- Carries armature, fan and a tool spindle at each end. Up to 10,000 rpm; 20,000 a year.
- Datum: middle of the core; z toward the commutator.
- Core: bore 14, z = ±20.25. Commutator: bore 12.5, z = 38 to 54. An insulating resin sleeve is moulded between them and the shaft, from z = -46 to 60. It must be over 1 mm thick everywhere.
- Fan: glass-filled nylon, bore 10, z = -58 to -46, pushed on from the left and driven by a knurl on the shaft.
- Ball bearings: 8 mm bore, 7 wide, inner ring 12.5 outside. Their inward faces bear on the shaft at z = -61 and 62.
- Spindles: bore 8, from z = ±76.5, 25 deep, slid on by hand. Each has two M5 set screws at z = ±84.5 and ±93.
- Loads: 20 N sideways at z = ±168; 2 Nm in a stall.

The bearings fix 8 mm at the ends, so strength is checked there. Just outside the left bearing, 20 N x 100 mm gives 40 MPa in bending, and 2 Nm gives 20 MPa in shear. C45 steel carries both easily. The shaft is turned from 11.112 mm bar, and its bearing seats and ends are ground.

- It keeps the full 11.112 mm under the core, which leaves 1.44 mm of resin.
- At z = 35 it steps down to 10 mm. Under the commutator the resin is then about 1.2 mm thick; without the step it would be under 0.7.
- The fan's seat has a straight knurl, 10.08 mm over its crests, which the program draws plain. The crests bite into the hub, as nylon would creep loose on a smooth seat. The step at z = -46 stops the hub.
- Bearing seats are 8.005 mm, a light press against 10 mm shoulders.
- The ends are 7.98 mm, so spindles slide on. Flats 19 mm long lie under both set screws and keep their burrs out of the bore.

The part in FreeCAD (millimetres):

```python
"""Shaft."""

import FreeCAD as App
import Part
from FreeCAD import Vector

WALL = 2.5
TUBE_END = 38.5
HOUSING_L = 33
FLOOR_Z = HOUSING_L - WALL
SHAFT_D = 11.112
COMM_AT = 38
SEAT_D = 10
STEP_AT, CREST_D = COMM_AT - 3, SEAT_D + 0.08  # the shaft steps down inside the sleeve; the crests of the fan's knurl
FAN_AT = -46
BEARING_W = 7
END_PLAY = 1
SHOULDER_R = TUBE_END + FLOOR_Z - BEARING_W
SHOULDER_L = END_PLAY - SHOULDER_R
SHAFT_END, FLAT_L, FLAT_DEPTH = 100, 19, 0.5
JOURNAL_D = 8.005
STUB_D = 7.98
BORE_D = 8


def turned(points):
    """A solid of revolution about z from (radius, z) corners."""
    corners = [Vector(r, 0, z) for r, z in points]
    profile = Part.Face(Part.makePolygon(corners + corners[:1]))
    return profile.revolve(Vector(0, 0, 0), Vector(0, 0, 1), 360)


core, crest, seat, journal, stub = SHAFT_D / 2, CREST_D / 2, SEAT_D / 2, JOURNAL_D / 2, STUB_D / 2
shaft = turned([(0, -SHAFT_END), (stub - 0.5, -SHAFT_END), (stub, 0.5 - SHAFT_END), (stub, SHOULDER_L - BEARING_W), (journal, SHOULDER_L - BEARING_W),
                (journal, SHOULDER_L), (crest, SHOULDER_L), (crest, FAN_AT), (core, FAN_AT), (core, STEP_AT), (seat, STEP_AT), (seat, SHOULDER_R),
                (journal, SHOULDER_R), (journal, SHOULDER_R + BEARING_W), (stub, SHOULDER_R + BEARING_W), (stub, SHAFT_END - 0.5), (stub - 0.5, SHAFT_END), (0, SHAFT_END)])
flats = [  # flats for the set screws
    Part.makeBox(2, BORE_D, 2 * FLAT_L, Vector(BORE_D / 2 - FLAT_DEPTH, -BORE_D / 2, side * SHAFT_END - FLAT_L))
    for side in (-1, 1)
]

result = shaft.cut(flats)
Part.show(result)
```
